- Holds two platforms of a small robot apart; three stand in each of two storeys, one above the other.
- Clear distance between platforms: 50 mm.
- Platforms: 2 mm sheet with 3.4 mm holes, their centres 4.3 mm from the sheet's edge.
- Below the lowest platform there is room for an M3 nut, 2.4 mm high. The top platform is held by M3 × 8 screws from above.
- The upper storey must stand exactly over the lower one, through the same holes.
- Worst load on one piece: 27 N down and 5 N sideways.
- Users assemble it with hand tools. Indoor use.
- 6,000 pieces a year.

Two storeys share one hole in the middle platform, so each piece gets an M3 stud below and an M3 thread above. The stud is 6 mm long: 2 mm pass the sheet, and 4 mm are left for the nut or for the next piece.

I use free-cutting brass hexagon, 4.7 mm across flats, sawn and turned. The flats take a small adjustable spanner, and the section stays within the sheet's edge. The upper thread is 7 mm deep, because the top screw reaches in 6 mm.

A 1.1 mm relief behind the stud's thread lies inside the sheet, so the shoulder seats flat. It is also the weakest place, 2.3 mm across. If the clamping were lost, 5 N × 25 mm would give about 105 MPa there, which hard-drawn brass bar bears.

The part in CadQuery (millimetres):

```python
"""Standoff."""

import math

import cadquery as cq

STANDOFF_L = 50
STANDOFF_AF = 4.7
STUD_L = 6
STUD_RELIEF = (2.3, 1.1)  # diameter, width
STANDOFF_THREAD_L, STANDOFF_DRILL_L = 7, 10


def revolved(points):
    """A half section (radius, z), revolved about Z."""
    return cq.Workplane("XZ").polyline(points).close().revolve(360, (0, 0), (0, 1))


relief_r, relief_w = STUD_RELIEF[0] / 2, STUD_RELIEF[1]
flat, top = STANDOFF_AF / 2, STANDOFF_L
thread_end, drill_end = top - STANDOFF_THREAD_L, top - STANDOFF_DRILL_L

envelope = revolved([(0, 0), (flat, 0), (flat + 0.5, 0.5), (flat + 0.5, top - 0.5), (flat, top), (0, top)])
stud = revolved([(0, 0), (relief_r, 0), (relief_r, -relief_w), (1.5, -relief_w), (1.5, 0.4 - STUD_L), (1.1, -STUD_L), (0, -STUD_L)])
bore = revolved([(0, top), (1.7, top), (1.5, top - 0.2), (1.5, thread_end), (1.25, thread_end), (1.25, drill_end), (0, drill_end - 0.75)])

standoff = (
    cq.Workplane("XY")
    .polygon(6, STANDOFF_AF / math.cos(math.pi / 6))
    .extrude(STANDOFF_L)
    .intersect(envelope)
    .union(stud)
    .cut(bore)
)

result = standoff
```
